A thermal switch must sense when the cooling water of a pump fails. It needs a seat on the cooling coil that wraps the pump's body.

- The coil is 10 mm stainless tube. Its outermost line lies 87.15 mm from the body's axis.
- The seat bridges two turns. They are 25 mm apart at one place on the pump and 18 mm at the other; one design serves both.
- The switch has a flat base, 32 mm long and 20 mm wide at most, held by two M3 × 5 screws 24 mm apart, side by side round the body. Its flange is 0.8 mm thick.
- The switch opens at 70 °C, so heat must reach it quickly from both turns.
- The seat stays on the coil for good.
- Two go on each pump, 600 a year.

Quick heat flow decides the material: copper, which also brazes well to stainless tube. The pad is sawn from flat bar and milled.

Its back is hollowed to a radius of 87.15 mm, the coil's outer line. It therefore lies along each turn over its full 35 mm width instead of touching at one point. It is 34 mm high. Turns 25 mm apart meet it 12.5 mm from the middle, with 4.5 mm of pad beyond for the braze; the closer pair fits too.

The front is flat for the switch. The pad is 6 mm thick in the middle and nearly 7 mm at the screws. An M3 × 5 screw enters 4.2 mm after the flange, so it cannot reach the tubes. The two M3 holes run right through and are simple to tap.

The part in FreeCAD (millimetres):

```python
"""Switch pad. The origin is the middle of its hollow back, 87.15 mm from the body's axis; z points away from that axis, y runs along it."""

import FreeCAD as App
import Part
from FreeCAD import Vector

BOILER_R = 77
WATER_D = 10
BRAZE_GAP = 0.15
PAD_W = 35
PAD_H = 34
PAD_T = 6
SWITCH_PITCH = 24
PAD_R = BOILER_R + BRAZE_GAP + WATER_D

pad = Part.makeBox(PAD_W, PAD_H, 2 * PAD_T, Vector(-PAD_W / 2, -PAD_H / 2, -PAD_T))

# its hollow back lies along two turns of the coil
coil = Part.makeCylinder(PAD_R, PAD_H)
coil = coil.rotated(Vector(0, 0, 0), Vector(1, 0, 0), 90)
coil = coil.translated(Vector(0, PAD_H / 2, -PAD_R))
pad = pad.cut(coil)

for x in (-SWITCH_PITCH / 2, SWITCH_PITCH / 2):
    pad = pad.cut(Part.makeCylinder(1.5, 4 * PAD_T, Vector(x, 0, -2 * PAD_T)))

result = pad.removeSplitter()
Part.show(result)
```
